- Job: in each of a robot arm's six joints this pin locks the motor shaft when power fails. It rises between the arms of a star wheel and stops it.
- Guide: bronze, bore 7, closed 13.8 mm below its top but for a vent 2 across.
- Star: 2 mm thick, its underside 1 above the guide's top. The corners of the arms' tips pass 1.65 from the pin's axis and must run free while the pin is down.
- Below: a coil spring, 4 across and 18 long when free, stands on the guide's floor and lifts the pin by 3. It must press with 0.35 N or more in every position of the arm.
- Above: a solenoid's rod, 2.5 across, holds the pin down with 2 N. Its tip then stands 5 above the guide's top.
- Load: an arm strikes sideways with up to 80 N.
- 900 a year, dry, up to 60 °C.

The pin needs two diameters: a thick body that stops the star and a thin neck that lets it pass. The body is 6.94 across in the 7 bore and 12.5 long. The neck is 2 across and 5 long, so the arms clear it by 0.65 and the solenoid's rod meets its end.

Held down, the shoulder is level with the guide's top, 1 under the star. Lifted by 3, it is level with the star's upper face, so the body covers 1.8 of its 2 mm; the shoulder's chamfer takes the other 0.2. Then 9.5 of the body are still in the guide, with the 80 N acting just 2 mm above it.

A bore of 4.5 × 8 from below takes most of the spring. That lets a long, soft spring fit a short guide and keeps the pin under 3 g, little against 0.35 N. The top 4.5 mm, where the arms strike, stay solid.

I turn it from C45, then harden and grind it, because the arms hit its edge.

The part in CadQuery (millimetres):

```python
"""Brake pin. z runs up from its lower end; while it is held down, the guide's top is at z = 12.5."""

import cadquery as cq

PIN_D = 7
PIN_L = 12.5
PIN_NECK = (2, 5)
PIN_BORE = (4.5, 8)

result = (
    cq.Workplane("XY")
    .circle(PIN_D / 2 - 0.03)
    .extrude(PIN_L)
    .faces("<Z")
    .edges()
    .chamfer(0.3)
    .faces(">Z")
    .edges()
    .chamfer(0.2)
    .faces(">Z")
    .workplane()
    .circle(PIN_NECK[0] / 2)
    .extrude(PIN_NECK[1])
    .faces(">Z")
    .edges()
    .chamfer(0.2)
    .faces("<Z")
    .workplane()
    .hole(PIN_BORE[0], PIN_BORE[1])
)
```
